Steam pushes a steriliser's door forward with 12.5 kN, and two of these, 25 mm apart, hold it from a hinge pin to a latch shaft. In mm from the hinge axis, as x toward the latch/y toward the chamber, each takes 6.25 kN from a 60 mm block centred at x 150 on its inner side, and 16 mm bushes at 0/0 and 319/−7, whose 2.4 mm collars at the hinge run outside the pair against lugs 68.6 mm apart; one holds an M8 ball plunger at 299.6/3.3, the other a 6 mm dowel at 289.3/2.8, both a liner's M4 screws behind at x 50 and 250. The door's cover and liner leave y −19 to 18, keeper lugs of 9.5 mm radius stand at 319/17, and a 6 mm pin, at −14.5/−8.7 on the open part, must stop it at 100°; 3,000 are needed a year.

Bending decides the section. The moment is 6.25 kN × 150 × 169/319 − 6.25 kN × 60/8 = 450 N·m. The door leaves 37 mm of depth; I use 36. With 19.2 mm of thickness that makes 4,150 mm³ and 108 MPa, under a third of S355's yield.

The lugs leave 19.4 mm for each bar, so 20 mm plate is laser cut and ground to 19.2. The bush seats are reamed in line once the pair is welded to its block, and zinc plating follows.

Behind each 16 mm seat, where the pin pulls, 5 mm of steel remains. At the latch the rear face drops to y 6, which clears the keeper lugs by 1.5 mm. Past the hinge a nose reaches x −15.5, and its face at y −11.7 meets the stop pin.

Plunger and dowel holes are in both bars, so one pattern serves for the pair.

The part in CadQuery (millimetres):

```python
"""Beam bar."""

import math

import cadquery as cq

HINGE, LATCH, KEEPER = (20, -40), (339, -47), (339, -23)
THROW = 32
BAR_T = 19.2
BAR_Y = (-58, -22)
EYE_R = 11
LOADED_R = 13
BAR_SCREW_X = (70, 270)
BUSH_D = 16
STOP_SEAT = 5.98
STOP_D, STOP_NOSE = 6, (-14.5, -8.7)  # where the stop pin meets the open beam, from the hinge
CLAW_R = 17
DETENT_R = 22
DETENT_ANGLE = 152
REACH = KEEPER[1] - LATCH[1]


def turned(x, y, angle):
    a = math.radians(angle)
    return cq.Vector(x * math.cos(a) - y * math.sin(a), x * math.sin(a) + y * math.cos(a))


DETENT = turned(DETENT_R, 0, DETENT_ANGLE)
CLAW_STOP = turned(-CLAW_R - STOP_D / 2, REACH, THROW)


def tapped(d, core, thread, depth):
    """Blind tapped hole, down along -Y from the origin, that ends in the drill's point."""
    return (
        cq.Workplane("XY")
        .polyline([
            (0, 0), (d / 2, 0), (d / 2, -thread), (core / 2, -thread),
            (core / 2, -depth), (0, -depth - 0.3 * core),
        ])
        .close()
        .revolve(360, (0, 0), (0, 1))
    )


latch = cq.Vector(LATCH[0] - HINGE[0], LATCH[1] - HINGE[1])
front, rear = (y - HINGE[1] for y in BAR_Y)
nose_x, nose_y = STOP_NOSE[0] - 1, STOP_NOSE[1] - STOP_D / 2
eye_top = latch.y + LOADED_R

part = (
    cq.Workplane("XY")
    .moveTo(nose_x, front)
    .lineTo(latch.x, front)
    .tangentArcPoint((latch.x + EYE_R, front + EYE_R), relative=False)
    .lineTo(latch.x + EYE_R, eye_top - EYE_R)
    .tangentArcPoint((latch.x, eye_top), relative=False)
    .lineTo(latch.x - 9, eye_top)
    .lineTo(latch.x - 15, rear)
    .lineTo(LOADED_R, rear)
    .lineTo(0, LOADED_R)
    .threePointArc((-LOADED_R, 0), (-math.sqrt(LOADED_R**2 - nose_y**2), nose_y))
    .lineTo(nose_x, nose_y)
    .close()
    .extrude(BAR_T)
)

for d, points in (
    (BUSH_D, [cq.Vector(0, 0), latch]),
    (8, [latch + DETENT]),
    (STOP_SEAT, [latch + CLAW_STOP]),
):
    part = part.cut(
        cq.Workplane("XY").pushPoints([(p.x, p.y) for p in points]).circle(d / 2).extrude(BAR_T)
    )

for x in BAR_SCREW_X:
    part = part.cut(tapped(4, 3.3, 8, 10).translate((x - HINGE[0], rear, BAR_T / 2)))

result = part
```
